Background: the front of a portable launcher stands on two splayed legs. This is the long member of one leg, between a hinge fork at the top and a pointed tip.

Requirements:
- From hinge axis to ground point: 1,105 mm. The fork takes the first 55 mm and the tip the last 36 mm. Both have 40 mm spigots, turned to suit and bonded in.
- Splay: 37.5°, in the plane square to the rail. The rail rises at 28.5°, so the leg leans forward too, and stands 46° from upright. A wire stay from the tip to the launcher's rear end keeps it from swinging further forward. The hinge holds the splay, so the leg also bends.
- Load at the ground: 106 N upward, on ground that may be slippery.
- A cord eye with two M3 shanks, 20 mm apart, passes through the leg. Its middle is 308 mm from the hinge axis, and the shanks lie in the plane of the splay. An aluminium band, 32 mm outside, 28.2 mm bore and 36 mm long, sits round the tube there, and the eye's nuts bear on it.
- Carried by hand, so keep it light. Outdoors, wet grass.
- 200 a year.

Bending governs. Of the 106 N, 93 N acts square to the rail and bends the leg in the plane of the splay; the stay holds the rest. On slippery ground the 93 N acts about 640 mm sideways from the tube's upper end, which gives 60 N m. A 28 × 1.5 mm tube has a section modulus of 785 mm³, so it sees 76 MPa; 6061-T6 yields at about 240 MPa. The cord eye's holes lie in the most stressed fibres, where the tube sees 58 MPa; their edges see about three times that, 175 MPa, which is still below yield. As a strut whose foot is free to slide it would carry some 1.5 kN, so buckling is no concern.

A 20 mm tube of the same wall would see about 160 MPa before counting the holes, which is too close. Steel of equal size would weigh three times as much.

The tube is sawn to 1,014 mm, the distance between the shoulders of fork and tip. Its 25 mm bore takes both spigots. Two 3.4 mm holes cross it 298 and 318 mm from the hinge axis for the cord eye. Paint protects it. Nothing else is machined, so standard tube serves.

The part in OpenSCAD (millimetres):

```openscad
/* Leg tube. */

$fn = 96;
eps = 1;

CLEAR_3 = 3.4;
SIDES = [1, -1];

SLOPE = 28.5;
AXIS_HEIGHT = 56;
LEG_Y = 1637;
LEG_Z = -67;
LEG_SPLAY = 37.5;
LEG_D = 28;
LEG_WALL = 1.5;
LEG_L = (LEG_Z + AXIS_HEIGHT + LEG_Y * tan(SLOPE)) / cos(LEG_SPLAY) - 1.5;  // the point stands on the floor
FORK_L = 55;
TIP_L = 36;
EYE_AT = 308;
EYE_SPAN = 20;
BAND_D = 32;

LEG_BORE = LEG_D - 2 * LEG_WALL;

module across_rail(ys, z, half, d) {
    for (y = ys)
        translate([0, y, z])
            rotate([0, 90, 0])
                cylinder(h = 2 * half, d = d, center = true);
}

module sawn_tube(d, bore, y0, y1) {
    translate([0, y0, 0])
        rotate([-90, 0, 0])
            difference() {
                cylinder(h = y1 - y0, d = d);
                translate([0, 0, -eps])
                    cylinder(h = y1 - y0 + 2 * eps, d = bore);
            }
}

difference() {
    sawn_tube(LEG_D, LEG_BORE, FORK_L, LEG_L - TIP_L);
    across_rail([for (s = SIDES) EYE_AT + s * EYE_SPAN / 2], 0, BAND_D / 2, CLEAR_3);
}
```
